A robot's battery drawer runs on two ball slides, and one of these supports stands outside each. 400 a year, indoors, dry.

Datum: drawer's centre plane x 0, mid-length y 0, base plate's top z 0. Left side described; the right is its opposite.

- Slide: outer face at x 83.7, 35 mm high, centred on z 47, M4 screws at y ±112.
- Base plate: M4 screws come up from below at (72, ±95). It ends at y 121; past y 127 a floor sensor reaches up to z 17 beneath the support.
- A panel at y 141 and a plate at y −141 close the ends, each held by an M4 screw at x 75, z 86.
- Leads cross over the top between y −80 and −40, at z 73 or higher.
- The drawer weighs 6 kg and pulls out by 300 mm, past y 141; shut, its weight lies at y −13. It reaches x 71 up to z 59, and x 66.5 above that, straps included.
- Every screw comes through the neighbour it holds; nobody can hold a nut.

Three faces at right angles have to be joined, for slide, base and ends. One piece of bent sheet does that without a weld. I use 2 mm 5052-H32, which folds at a 2 mm inside radius.

The web stands against the slide. A foot turns inward along the base, and a tab turns inward at each end. The shape is symmetrical about mid-length, so the same part turned round serves the other side and one cutting file covers all 400.

Load is small. With the drawer out, each rail carries about 30 N some 175 mm beyond its end screw, which lifts the far screw with 30 x 175 / 224 = 23 N.

An M4 thread would get fewer than three turns in 2 mm, and no nut can be held, so all six holes are 5.4 mm for self-clinching nuts.

The top edge rises to z 101 only at the ends, for the tabs. Between them it drops to z 67 and lets the leads over.

The model, in CadQuery:

```python
"""Battery rail, built about its mid-length. Heights count from the ground: the base plate's top is at z 99."""

import cadquery as cq

CORNERS = [(1, -1), (-1, -1), (-1, 1), (1, 1)]  # front left, front right, rear right, rear left
CLINCH_HOLE = 5.4  # self-clinching nut M4


def four(x, y):
    return [(sx * x, sy * y) for sx, sy in CORNERS]


def moved_by(points, centre):
    return [(x + centre[0], y + centre[1]) for x, y in points]


BOTTOM_Z = (94, 99)
TRAY_HALF = 71
SHEET = 2
BEND_R = 2
SLIDE = (12.7, 35)
SLIDE_Z = 146
RAIL_X, RAIL_Y, RAIL_TOP, RAIL_WAIST, RAIL_BEVEL = TRAY_HALF + SLIDE[0], (-30, 252), 166, 110, 26
RAIL_FOOT, RAIL_TAB, RAIL_TAB_Z, RAIL_SLIDE_Y = 65, 68, (170, 200), 112
RAIL_SCREWS, RAIL_LOCK = moved_by(four(72, 95), (0, sum(RAIL_Y) / 2)), (75, 185)


def both(points):
    return [*points, *[(-x, y) for x, y in points]]


def channel(plane, tip, base):
    """Section of a bent sheet: a flange from tip along base, bent up into the web."""
    outer = RAIL_X + SHEET
    return (
        plane.moveTo(tip, base)
        .lineTo(outer - BENT, base)
        .tangentArcPoint((BENT, BENT))
        .lineTo(outer, base + 2 * BENT)
        .lineTo(RAIL_X, base + 2 * BENT)
        .lineTo(RAIL_X, base + BENT)
        .tangentArcPoint((-BEND_R, -BEND_R))
        .lineTo(tip, base + SHEET)
        .close()
    )


RAIL_HALF, BENT = (RAIL_Y[1] - RAIL_Y[0]) / 2, SHEET + BEND_R
RAIL_FEET = [(x, y - sum(RAIL_Y) / 2) for x, y in RAIL_SCREWS if x > 0]
RAIL_SLIDE_HOLES = both([(RAIL_SLIDE_Y, SLIDE_Z)])


def rail_web():
    """Between its three bends, in y and z. It dips in the middle for the service panel's leads."""
    foot, end = BOTTOM_Z[1] + BENT, RAIL_HALF - BENT
    half = [
        (RAIL_WAIST, foot),
        (RAIL_WAIST, foot + BENT),
        (end - BEND_R, foot + RAIL_BEVEL),
        (end - BEND_R, RAIL_TAB_Z[0]),
        (end, RAIL_TAB_Z[0]),
        (end, RAIL_TAB_Z[1]),
        (RAIL_WAIST, RAIL_TAB_Z[1]),
        (RAIL_WAIST - RAIL_BEVEL, RAIL_TOP),
    ]
    return (
        cq.Workplane("YZ", origin=(RAIL_X, 0, 0))
        .polyline(half + [(-y, z) for y, z in half[::-1]])
        .close()
        .pushPoints(RAIL_SLIDE_HOLES)
        .circle(CLINCH_HOLE / 2)
        .extrude(SHEET)
    )


foot = channel(cq.Workplane("XZ"), RAIL_FOOT, BOTTOM_Z[1]).extrude(RAIL_WAIST, both=True)

# tabs for the plug plate and the service panel
tab = channel(cq.Workplane("XY", origin=(0, 0, RAIL_TAB_Z[0])), RAIL_TAB, -RAIL_HALF).extrude(
    RAIL_TAB_Z[1] - RAIL_TAB_Z[0]
)

foot_holes = (
    cq.Workplane("XY", origin=(0, 0, BOTTOM_Z[1]))
    .pushPoints(RAIL_FEET)
    .circle(CLINCH_HOLE / 2)
    .extrude(SHEET)
)
lock_holes = cq.Workplane("XZ").moveTo(*RAIL_LOCK).circle(CLINCH_HOLE / 2).extrude(RAIL_HALF, both=True)

result = (
    rail_web()
    .union(foot)
    .union(tab)
    .union(tab.mirror("XZ"))
    .cut(foot_holes)
    .cut(lock_holes)
)
```
